Cam locks in a desk's boards leave visible round bores, and each needs a cover that the buyer presses in by thumb. There are 23 on a desk, so 115,000 a year.

The bore is 15 mm across. The zinc cam in it lies 0.3 mm below the board's face. In its centre is a round recess, 3.6 mm across and 4 mm deep, crossed by two screwdriver slots 1.2 mm wide. At the tightest place the edge of another panel stands 10 mm from the cam's centre. The cover carries no load, but it must stay in when the board is wiped, and come out again if the lock needs turning.

A thin disc on a peg does this in a single PP moulding without undercuts, which suits a many-cavity tool at 115,000 a year.

The disc is 18 mm across, so it hides the 15 mm bore with 1.5 mm to spare all round and stays 1 mm clear of the nearest panel. It is 1 mm thick with a rounded rim, so that a cloth slides over it.

The peg is 3.7 mm across, 0.1 mm more than the recess, and holds by that squeeze alone. A 2 mm bore makes it a tube, which yields more easily than a solid pin and avoids a thick spot under the disc. It is 4 mm long; with the cam 0.3 mm down, it does not touch bottom before the disc seats. A 0.3 mm chamfer starts it in the hole.

The part in OpenSCAD (millimetres):

```openscad
// Cam cap.

$fn = 96;

RECESS_D = 3.6;
CAP_D = 18;
CAP_T = 1;
PEG_D = RECESS_D + 0.1;  // the hollow peg is tight in the cam's recess
PEG_L = 4;
PEG_BORE = 2;
PEG_CHAMFER = 0.3;

module cap_profile() {
    fillet = CAP_T / 2;
    steps = $fn / 4;

    polygon(concat(
        [
            [0, 0],
            [PEG_BORE / 2, 0],
            [PEG_BORE / 2, -PEG_L],
            [PEG_D / 2 - PEG_CHAMFER, -PEG_L],
            [PEG_D / 2, -PEG_L + PEG_CHAMFER],
            [PEG_D / 2, 0],
            [CAP_D / 2, 0]
        ],
        // rounded top edge
        [for (i = [0 : steps])
            let (a = 90 * i / steps)
            [CAP_D / 2 - fillet + fillet * cos(a), CAP_T - fillet + fillet * sin(a)]],
        [[0, CAP_T]]
    ));
}

module cap() {
    rotate_extrude() cap_profile();
}

cap();
```
